A levitated vacuum pump's base joins its parts and gathers gas. Heights z start at the floor, angles at +x; sizes in mm.
- Casing: 272 bore on an O-ring, foot 13 thick from z 121, 12 M8x30 screws on 302 from 15°, 6 kN each.
- Drag stator: 226 spigot, z 118 to 134, six M6 on 246 from 0°.
- Column: 126 pilot, shoulder z 98, six M6 on 138 from 0°.
- Cover: z 12, six M5 on 156 from 15°.
- Eight M12 legs: radius 139, shoulder z 89, ±26° from each diagonal.
- Ports, as bore/angle/z/face radius: exhaust 40/-90°/48/110, four M4 on 58; purge 12/-36°/44/113, three M4 on 28; connector 36/-135°/38/109, four M3 on 56.1; probe 5/-57°/39/114, two M2.5 on 13.
- Cooling: 8 mm tube, radius 116, z 16, 180° about 45°; 20 mm sockets 21 past its ends, each held by its flat tail with an M5 at z 20, 99.5 from the 45° line; M4 clips, radius 105, -5°, 45°, 95°; 350 W.
- Chlorine, fluorides; 400 a year.

So many parts register here that the base is one piece of 6061-T6 aluminium, turned, five-axis milled and nickel-plated against the gas. A casting could hide pores that lead into the vacuum.

The drag stator's spigot ends 20 mm above the column's seat, and that space is the gas ring. A 36 mm duct leads from it down to the exhaust, with 4 mm of wall left to the well under the column. The purge, connector and probe bores open into that well, apart from the gas.

The rim is 31 mm thick. Casing threads 18 mm deep and leg threads 23 mm deep would meet if they stood in line. Offset, they keep 5.7 mm of metal between them. Each casing screw engages 16 mm: 6,000 / (π x 8 x 16 / 2) = 30 MPa.

The casing's 3.5 mm O-ring has 2.65 mm of room, a 24% squeeze. The cooling tube lies in a rounded seat, open outward, so no water passage is drilled near the vacuum.

The part in CadQuery (millimetres):

```python
"""Base."""

from math import cos, hypot, radians, sin
import cadquery as cq

# Holes: circle, n, start
RIM_D = 316
RIM_Z = 120
FOOT_HOLES = (302, 12, 15)
SHELL_BORE = 272
BODY_D, BODY_Z, LEG_H = 230, 12, 89
SPIGOT_Z, CHANNEL_D, CHANNEL_Z, WELL_D, DUCT_D, DUCT_R, DUCT_Z = 134, 226, 98, 126, 36, 85, 40
CASE_SEAL, CASE_GROOVE_Z, COVER_SEAL = (262, 3.5), 126, (132, 3)  # O-rings, bore x cord
COVER_HOLES = (156, 6, 15)
LEG_R = 139
LEG_SPREAD = 26
LEG_ANGLES = [corner + side * LEG_SPREAD for corner in range(45, 360, 90) for side in (-1, 1)]
STUD_M = 12
# Ports: angle, z, seat, spot, bore, cord, holes, m
EXHAUST = (-90, 48, 110, 68, 40, 3, (58, 4, 45), 4)
PURGE = (-36, 44, 113, 40, 12, 2, (28, 3, 30), 4)
PLUG = (-135, 38, 109, 70, 36, 3, (56.1, 4, 45), 3)
PROBE = (-57, 39, 114, 22, 5, 1.5, (13, 2, 65), 2.5)
TUBE_D = 8
TUBE_R = 116
TUBE_ANGLE = 45
SEAT_ARC = 200  # runs out in the sockets' niches
SOCKET_R = 106
SOCKET_OFF = 21
TAIL_L, NICHE_W, NICHE_R, NICHE_H, NICHE_CORNER = 13, 23, 104.5, 14.5, 4
NICHES = ((NICHE_R, NICHE_H), (NICHE_R - TAIL_L, TUBE_D))  # inner edge and depth, for a socket and for its tail
CLIP_R = 105
CLIP_ANGLES = (-5, 45, 95)
DRAG_HOLES = (246, 6, 0)
COLUMN_HOLES = (138, 6, 0)
RING_PLAY = 0.1
PITCH = {2.5: 0.45, 3: 0.5, 4: 0.7, 5: 0.8, 6: 1, 8: 1.25, 12: 1.75}
TAP = {2.5: 5.5, 3: 6, 4: 9.5, 5: 11, 6: 12, 8: 18, 12: 23}  # depths of blind threads


def section(*corners):
    """Half section of a round piece. A corner is (r, z), or (r, z, chamfer)."""
    points = []
    for i, (r, z, *size) in enumerate(corners):
        if not size:
            points.append((r, z))
            continue
        for near in (corners[i - 1], corners[(i + 1) % len(corners)]):
            dr, dz = near[0] - r, near[1] - z
            part = size[0] / hypot(dr, dz)
            points.append((r + part * dr, z + part * dz))
    return cq.Workplane("XZ").polyline(points).close()


def tap_drill(m, depth):
    """Diameter and depth of the core hole under a blind thread."""
    return round(m - PITCH[m] + 0.01, 1), depth + 2 * PITCH[m]


def tapped(places, m, way=-1):
    """Blind threads at the given places, along the workplane's normal (way 1) or against it (-1)."""
    depth = TAP[m]
    core, reach = tap_drill(m, depth)
    thread = places.circle(m / 2).extrude(way * depth)
    return thread.union(places.circle(core / 2).extrude(way * reach))


def gland(cord):
    """Width and depth of an O-ring's groove, for 24% squeeze."""
    return round(1.25 * cord, 1), round(0.76 * cord * 20) / 20


def polar(r, angle, z=0):
    return r * cos(radians(angle)), r * sin(radians(angle)), z


def level(z, turn=0):
    """Horizontal workplane at height z, turned about the axis."""
    return cq.Workplane("XY", origin=(0, 0, z)).transformed(rotate=(0, 0, turn))


def circle_of(holes, plane):
    circle, n, start = holes
    return plane.polarArray(circle / 2, start, 360, n)


def base_section():
    spigot, (case_w, case_h), (cover_w, cover_h) = (SHELL_BORE - RING_PLAY) / 2, gland(CASE_SEAL[1]), gland(COVER_SEAL[1])
    root, seal = SHELL_BORE / 2 - case_h, COVER_SEAL[0] / 2
    return section((WELL_D / 2, BODY_Z, 0.5), (seal, BODY_Z), (seal, BODY_Z + cover_h), (seal + cover_w, BODY_Z + cover_h),
                   (seal + cover_w, BODY_Z), (BODY_D / 2, BODY_Z, 0.5), (BODY_D / 2, LEG_H, 4),
                   (RIM_D / 2, LEG_H, 0.5), (RIM_D / 2, RIM_Z, 0.5), (spigot, RIM_Z), (spigot, CASE_GROOVE_Z),
                   (root, CASE_GROOVE_Z), (root, CASE_GROOVE_Z + case_w), (spigot, CASE_GROOVE_Z + case_w), (spigot, SPIGOT_Z, 1),
                   (CHANNEL_D / 2, SPIGOT_Z, 1), (CHANNEL_D / 2, CHANNEL_Z, 4), (WELL_D / 2, CHANNEL_Z, 1))


def tail_holes(z):
    return level(z, TUBE_ANGLE).pushPoints([(-SOCKET_OFF, side * (SOCKET_R - TAIL_L / 2)) for side in (-1, 1)])


def base_threads():
    """Sizes, mouths and ways of the threads for casing, drag stator, column, legs, cover, water sockets and clips."""
    return [(8, circle_of(FOOT_HOLES, level(RIM_Z)), -1), (6, circle_of(DRAG_HOLES, level(SPIGOT_Z)), -1),
            (6, circle_of(COLUMN_HOLES, level(CHANNEL_Z)), -1),
            (STUD_M, level(LEG_H).pushPoints([polar(LEG_R, a) for a in LEG_ANGLES]), 1),
            (5, circle_of(COVER_HOLES, level(BODY_Z)), 1), (5, tail_holes(BODY_Z + TUBE_D), 1),
            (4, level(BODY_Z).pushPoints([polar(CLIP_R, a) for a in CLIP_ANGLES]), 1)]


base = base_section().revolve(360, (0, 0, 0), (0, 1, 0))

# from the ring channel down to the exhaust
duct = cq.Workplane("XY", origin=polar(DUCT_R, EXHAUST[0], DUCT_Z)).circle(DUCT_D / 2).extrude(CHANNEL_Z - DUCT_Z)
base = base.cut(duct)

for port in (EXHAUST, PURGE, PLUG, PROBE):
    angle, z, seat, spot, bore, cord, holes, m = port
    width, depth = gland(cord)
    # the exhaust ends in the duct; the other openings run into the well under the column
    port_depth = seat - (DUCT_R if port is EXHAUST else WELL_D / 2) + 6
    # spot face: z outward, y up
    face = cq.Workplane(cq.Plane(polar(seat, angle, z), polar(1, angle + 90), polar(1, angle)))
    base = (
        base.cut(face.circle(spot / 2).extrude(BODY_D / 2 - seat + 1))
        .cut(face.circle(bore / 2 + width).extrude(-depth))
        .cut(face.circle(bore / 2).extrude(-port_depth))
        .cut(tapped(circle_of(holes, face), m))
    )

for m, places, way in base_threads():
    base = base.cut(tapped(places, m, way))

# seat for the cooling tube
tube_seat = (
    cq.Workplane("XZ")
    .moveTo(TUBE_R, BODY_Z)
    .slot2D(2 * TUBE_D, TUBE_D, 90)
    .revolve(SEAT_ARC, (0, 0, 0), (0, 1, 0))
    .rotate((0, 0, 0), (0, 0, 1), TUBE_ANGLE - SEAT_ARC / 2)
)
base = base.cut(tube_seat)

for edge, depth in NICHES:
    niches = (
        level(BODY_Z, TUBE_ANGLE)
        .pushPoints([(-SOCKET_OFF, side * (edge + NICHE_W / 2)) for side in (-1, 1)])
        .rect(NICHE_W, NICHE_W)
        .extrude(depth)
        .edges("|Z")
        .fillet(NICHE_CORNER)
    )
    base = base.cut(niches)

result = base
```
